- Keeps the inner rings of a wheel axle's two ball bearings apart.
- Axle: 25 mm diameter, turning with this part at up to 75 rpm.
- Bearings: 6205. Their facing sides are 24 mm apart. The inner rings measure 33.6 mm outside, and the outer rings, which stand still, begin at 34.2 mm.
- An M8 screw in the axle's end clamps the whole stack against a shoulder with about 15 kN, all of it through this part.
- The snap ring that holds one outer ring has 0.15 mm of axial play.
- Greased space behind a seal.
- Needed: 480 a year.

This is a plain tube, 24 mm long, turned from free-cutting steel bar and faced to length. The length is what matters: more than 0.15 mm too long, and the clamped stack would force the bearing against its snap ring.

The outside is 32 mm. That bears on most of the inner ring's side, yet stays 1.1 mm clear of the standing outer ring. The bore is 25.2 mm, so the sleeve slides over the axle and leaves the centring to the bearings.

With 0.3 mm chamfers, each end face reaches out to 31.4 mm. The inner ring has 1 mm corners at its bore, so the two touch only from 27 mm outward, on 202 mm². The clamp force gives 15,000 / 202 = 74 MPa, low for this steel, so it needs no hardening.

The part in build123d (millimetres):

```python
"""Bearing sleeve."""

from build123d import *

AXLE_D = 25
BEARING_W = 15
INNER_BEARING_Z = -9
OUTER_BEARING_Z = 30
SLEEVE_L = OUTER_BEARING_Z - INNER_BEARING_Z - BEARING_W
SLEEVE_D = 32


def outline(points, plane=Plane.XY, radius=0):
    """A sketch through the points, with rounded corners if a radius is given."""
    with BuildSketch(plane) as sketch:
        Polygon(*points, align=None)
        if radius:
            fillet(sketch.vertices(), radius)
    return sketch.sketch


def chamfered(profile):
    """The profile's corners, with those that name a chamfer cut off."""
    points = []
    for before, corner, after in zip(profile[-1:] + profile, profile, profile[1:] + profile[:1]):
        here = Vector(*corner[:2])
        points += [here + (Vector(*p[:2]) - here).normalized() * corner[2] for p in (before, after)] if len(corner) > 2 else [here]
    return [(p.X, p.Y) for p in points]


def turned(profile, mode=Mode.ADD):
    revolve(outline(chamfered(profile), Plane.XZ), Axis.Z, mode=mode)


def sleeve_profile(bore, diameter, length):
    return [(bore / 2, 0, 0.3), (diameter / 2, 0, 0.3), (diameter / 2, length, 0.3), (bore / 2, length, 0.3)]


def make_sleeve(bore, diameter, length):
    with BuildPart() as sleeve:
        turned(sleeve_profile(bore, diameter, length))
    return sleeve.part


BEARING_SLEEVE = (AXLE_D + 0.2, SLEEVE_D, SLEEVE_L)

result = make_sleeve(*BEARING_SLEEVE)
```
